An outrunner motor needs a ring round its magnets that carries their flux from pole to pole and holds them against spinning loads at 88,800 rpm. Heights are from the motor's mounting face.

Twelve arc magnets of 0.05 g, grade N52H, lie inside it from 3.6 to 6.6. Their outer faces are on a 13.2 mm circle; they are 0.9 mm thick and 25 degrees wide, poles alternating. They run 0.2 mm from the stator. Above, an aluminium cap enters with a spigot 13.26 mm across, 1.1 mm long, under a shoulder at 7.7 that is 14.2 mm in diameter. The fixed foot below ends at 2.3. The motor is open to room air, and rotor mass counts. 20,000 a year.

The ring has to be magnetic, round and thin. I turn it inside and out in one chucking from 11SMnPb30, a soft steel that cuts cleanly, then blacken it against rust.

The bore is 13.2 mm, for the magnets and for a press on the spigot; a 0.15 mm chamfer at the top leads the spigot in. The outside is 14.2 mm, flush with the cap, so the wall is 0.5 mm.

It runs from 3.2 to 7.7, longer than the magnets, which gives the flux more section. Half a pole passes about 1.16 T x 1.34 x 3 mm through 0.5 x 4.5 mm, or 2.1 T. That is at saturation: some flux leaks, which I accept for a light rotor.

Spinning loads are mild. The magnets add 51 N of hoop tension, about 23 MPa, and the ring's own mass 32 MPa. The press stretches its top far more, by up to 0.06 / 13.2 = 0.45%, which needs a test.

The model, in FreeCAD:

```python
"""Flux ring."""

import FreeCAD as App
import Part
from FreeCAD import Vector

BREAK = 0.15
RING_D, RING_BORE, RING_Z, RING_TOP = 14.2, 13.2, 3.2, 7.7


def half_section(points):
    """A turned piece's outline (radius, height), to be revolved about z."""
    corners = [Vector(r, 0, z) for r, z in points]
    return Part.Face(Part.makePolygon(corners + corners[:1]))


ring = half_section([
    (RING_BORE / 2, RING_Z), (RING_D / 2, RING_Z), (RING_D / 2, RING_TOP),
    (RING_BORE / 2 + BREAK, RING_TOP), (RING_BORE / 2, RING_TOP - BREAK)
]).revolve(Vector(0, 0, 0), Vector(0, 0, 1), 360)

result = ring
Part.show(result)
```
